Design the rear end of a hollow-shaft motor that rolls a welding robot's forearm. It carries the shaft's rear bearing, and the holding brake and encoder are mounted on it.

Datum: the rear face of the motor housing; distances run back from it.
- Housing: 77 mm outside, 60.04 mm bore. The end turns stop 5 mm ahead of the datum.
- Bearing: 25 x 37 x 7 mm, from 0 to 7 mm. The shaft's other bearing stops it only toward the reducer. This one stops it rearward, and needs a little end play, so that the two are never clamped against each other.
- Brake: seats at 10 mm, 60 mm across, 33 mm bore, three M3 screws on a 52 mm circle.
- Four M4 screws on a 68 mm circle pass through to the reducer.
- The stator's leads come out at 30 mm radius, between two of those screws.
- The drive passes a 78 mm bore. 300 a year.

Here the bearing has to run true to the housing's bore. So the 60 mm spigot and the 37 mm bearing seat are turned in one chucking, from 6061 like a normal motor shield.

The flange is 77 mm across and 10 mm thick, which puts the brake's face where it belongs. The spigot is 3 mm long and stays 2 mm clear of the end turns.

The bearing's seat is 7.2 mm deep from the datum, so the 7 mm bearing has 0.2 mm behind it. General tolerances of 0.2 to 0.3 mm on the lengths could use that up, and the long screws would then squeeze the bearings. So three lengths must be held to ±0.05 mm: this 7.2 mm, the housing's 45 mm from the other bearing's shoulder to the datum, and the shaft's 38 mm between its two bearing shoulders. Together they take 0.15 mm at most, which leaves 0.05 mm. Behind it the bore narrows to 33 mm.

Then come the holes: four of 4.5 mm for the long M4 screws, three M3 threads 8.5 mm deep for the brake, and one of 12 mm for the leads. The M3 threads lie where flange and spigot together are 13 mm thick, so they stay blind.

The part in build123d (millimetres):

```python
"""J4 motor shield."""

import math
from typing import NamedTuple
from build123d import *

PITCH = {3: 0.5, 4: 0.7, 5: 0.8, 6: 1, 8: 1.25, 10: 1.5, 12: 1.75, 14: 2}
CLEAR = {3: 3.4, 4: 4.5, 5: 5.5, 6: 6.6, 8: 9, 10: 11, 12: 13.5, 14: 15.5}
SINK = 2.24  # ISO 10642 head, in thread diameters
DRILL_POINT = 140
LEAD = 0.5
NOTCH_W, NOTCH_DEPTH, NOTCH_L = 2, 1.5, 8  # zero marks, which this part doesn't have
WAYS = {"+X": (1, 0, 0), "-X": (-1, 0, 0), "+Y": (0, 1, 0), "-Y": (0, -1, 0), "+Z": (0, 0, 1), "-Z": (0, 0, -1)}


def facing(way, x=0, y=0, z=0):
    """The plane through (x, y, z) that looks that way."""
    return Plane((x, y, z), (0, 1, 0) if "X" in way else (1, 0, 0), WAYS[way])


def polar(r, angle):
    return r * math.cos(math.radians(angle)), r * math.sin(math.radians(angle))


def ring(d, count, start=0):
    return [polar(d / 2, start + 360 * k / count) for k in range(count)]


class Holes(NamedTuple):
    """A hole pattern. kind: plain, reamed, tapped (depth is the thread's), or sunk (for a countersunk screw of that size)."""
    plane: Plane
    points: list
    size: float
    depth: float
    kind: str = "plain"
    through: bool = True
    counterbore: tuple = (0, 0)

    def seats(self, lift=0):
        """Where the screws' heads bear."""
        return [self.plane.location * Pos(x, y, lift - self.counterbore[1]) for x, y in self.points]


def tapped(plane, points, size, depth, through=False):
    return Holes(plane, points, size, depth, "tapped", through)


def clear(plane, points, size, depth, counterbore=(0, 0)):
    return Holes(plane, points, CLEAR[size], depth, counterbore=counterbore)


WAVE_REAR_HOLES = ring(68, 4, 45)
ROTOR_BEARING = (25, 37, 7)
STATOR = (37, 60, 20)
DRIVE_D = 77
SHIELD_T = 10
SHOULDER_BORE = 33
BEARING_FLOAT = 0.2  # behind the rear bearing
J4_SHIELD = [(ROTOR_BEARING[1] / 2, -3, LEAD), (STATOR[1] / 2, -3, LEAD), (STATOR[1] / 2, 0), (DRIVE_D / 2, 0, LEAD), (DRIVE_D / 2, SHIELD_T, LEAD), (SHOULDER_BORE / 2, SHIELD_T, 0.3),
             (SHOULDER_BORE / 2, ROTOR_BEARING[2] + BEARING_FLOAT), (ROTOR_BEARING[1] / 2, ROTOR_BEARING[2] + BEARING_FLOAT)]
SHIELD_HOLES, BRAKE_POINTS = clear(facing("+Z", z=SHIELD_T), WAVE_REAR_HOLES, 4, SHIELD_T), ring(52, 3, -90)
BRAKE_TAPS = tapped(SHIELD_HOLES.plane, BRAKE_POINTS, 3, 8.5)
STATOR_LEAD_HOLE = Holes(SHIELD_HOLES.plane, [(0, STATOR[1] / 2)], 12, SHIELD_T + 3)


def outline(points):
    """The corners of a turned outline; a third number chamfers its corner."""
    out = []
    for before, (r, z, *edge), after in zip(points[-1:] + points[:-1], points, points[1:] + points[:1]):
        for other in (before, after) if edge else ():
            step = edge[0] / math.hypot(other[0] - r, other[1] - z)
            out.append((r + (other[0] - r) * step, z + (other[1] - z) * step))
        out += [] if edge else [(r, z)]
    return out


def half_section(plane):
    return Plane(plane.origin, plane.x_dir, -plane.y_dir)


def turned(points, plane=Plane.XY, mode=Mode.ADD):
    """Revolves a (radius, height) outline about the plane's normal."""
    with BuildSketch(half_section(plane)) as section:
        Polygon(*outline(points))
    return revolve(section.sketch, Axis(plane.origin, plane.z_dir), mode=mode)


def drill(*patterns):
    """Cuts hole patterns; a blind thread's core hole runs three pitches deeper and ends in the drill's point."""
    for h in patterns:
        r, wide, sunk = h.size / 2, h.counterbore[0] / 2, h.counterbore[1]
        if h.kind == "sunk":
            top, r = SINK * h.size / 2, CLEAR[h.size] / 2
            wall = [(top + 1, 1), (r, r - top), (r, -h.depth)]
        elif wide:
            wall = [(wide, 0), (wide, -sunk), (r, -sunk), (r, -h.depth)]
        else:
            wall = [(r, 0), (r, -h.depth)]
        end = -h.depth
        if h.kind == "tapped" and not h.through:
            core, end = (h.size - PITCH[h.size]) / 2, -h.depth - 3 * PITCH[h.size]
            wall += [(core, -h.depth), (core, end)]
            end -= core / math.tan(math.radians(DRILL_POINT / 2))
        with BuildPart(mode=Mode.PRIVATE) as tool:
            turned([(0, wall[0][1]), *wall, (0, end)])
        add([h.plane.location * Pos(x, y) * tool.part for x, y in h.points], mode=Mode.SUBTRACT)


def notch(*marks):
    for m in marks:
        with BuildSketch(Plane(m.at(NOTCH_L / 2), WAYS[m.way], m.plane.z_dir)) as slot:
            SlotOverall(NOTCH_L, NOTCH_W)
        extrude(slot.sketch, -NOTCH_DEPTH, mode=Mode.SUBTRACT)


def lathe_piece(points, *patterns, marks=()):
    with BuildPart() as part:
        turned(points)
        drill(*patterns)
        notch(*marks)
    return part.part


result = lathe_piece(J4_SHIELD, SHIELD_HOLES, BRAKE_TAPS, STATOR_LEAD_HOLE)
```
